The fixed half of a small outrunner motor needs a body that joins bearings, stator and aircraft. Heights are in mm above the mounting face, all on one axis.
- Mounting: four M3 screws come from below, 90 degrees apart on a 19 mm circle, and reach 5 mm past the face.
- Stator: bore 14, outside 31, from height 9 to 24. Its windings reach down to 6.8.
- Two bearings, 5 x 11 x 5, at 3.5 to 8.5 and 21 to 26. A sleeve, 9.2 across at its widest, joins their inner rings and spins with them, so the faces that locate the outer rings must lie within 0.015 of heights 8.5 and 21.
- The spinning ring outside the stator, 37 across, reaches down to 7. The rotor's roof is at 27.
- The propeller pulls up with 45 N, through the lower bearing.
- Three 3 mm leads must get out, and cooling air in.
- 8,000 a year.

Bearings and stator must share one axis, so disc and tube are one turned piece of aluminium 6061-T6, which also leads heat from the windings to the disc.

The tube is 13.97 mm across, a bonding fit in the stator's 14 mm bore. A 15.5 mm step ends at height 9 and sets the stator's height. The bearing seats are 10.99 mm for a light press. The bore between them is 9.6 mm, which leaves a shoulder at 8.5 and another at 21. The 45 N pull presses the lower bearing up against its shoulder, at about 2 MPa.

The disc is 31 mm across and 5.5 mm thick. That gives the screws 5 mm of thread and stays 1.3 mm under the windings. Four 10 mm wide notches are milled in from the rim, between the screws, for air and leads. The tapped holes keep over 3 mm of metal to the notches.

The model, in CadQuery:

```python
"""Motor base."""

import cadquery as cq

MOTOR_PCD = 19
BASE_D, BASE_T, BASE_NOTCH_W, BASE_NOTCH_AT = 31, 5.5, 10, 14
TUBE_D, TUBE_TOP, TUBE_STEP_D, TUBE_BORE = 13.97, 26, 15.5, 9.6
BEARING_D = 11
BEARING_W = 5
BEARING_SEAT_D = BEARING_D - 0.01  # N7
BEARING_Z = (3.5, TUBE_TOP - BEARING_W)
STATOR_Z = 9
LEAD_IN = 0.3


def turned(profile):
    """The half section through (radius, z), revolved about z."""
    return cq.Workplane("XZ").polyline(profile).close().revolve(360, (0, 0), (0, 1))


seat, bore, tube = BEARING_SEAT_D / 2, TUBE_BORE / 2, TUBE_D / 2
low, high = BEARING_Z[0] + BEARING_W, BEARING_Z[1]
base = turned([(seat + LEAD_IN, 0), (BASE_D / 2 - LEAD_IN, 0), (BASE_D / 2, LEAD_IN), (BASE_D / 2, BASE_T), (TUBE_STEP_D / 2, BASE_T), (TUBE_STEP_D / 2, STATOR_Z),
               (tube, STATOR_Z), (tube, TUBE_TOP - LEAD_IN), (tube - LEAD_IN, TUBE_TOP), (seat + LEAD_IN, TUBE_TOP), (seat, TUBE_TOP - LEAD_IN), (seat, high),
               (bore, high), (bore, low), (seat, low), (seat, LEAD_IN)])

# four notches let air in, and the leads out
notches = (
    cq.Workplane("XY")
    .polarArray(BASE_NOTCH_AT + BASE_NOTCH_W / 2, 0, 360, 4)
    .slot2D(2 * BASE_NOTCH_W, BASE_NOTCH_W)
    .extrude(BASE_T)
)
motor_holes = cq.Workplane("XY").polarArray(MOTOR_PCD / 2, 45, 360, 4).circle(1.5).extrude(BASE_T)

result = base.cut(notches).cut(motor_holes)
```
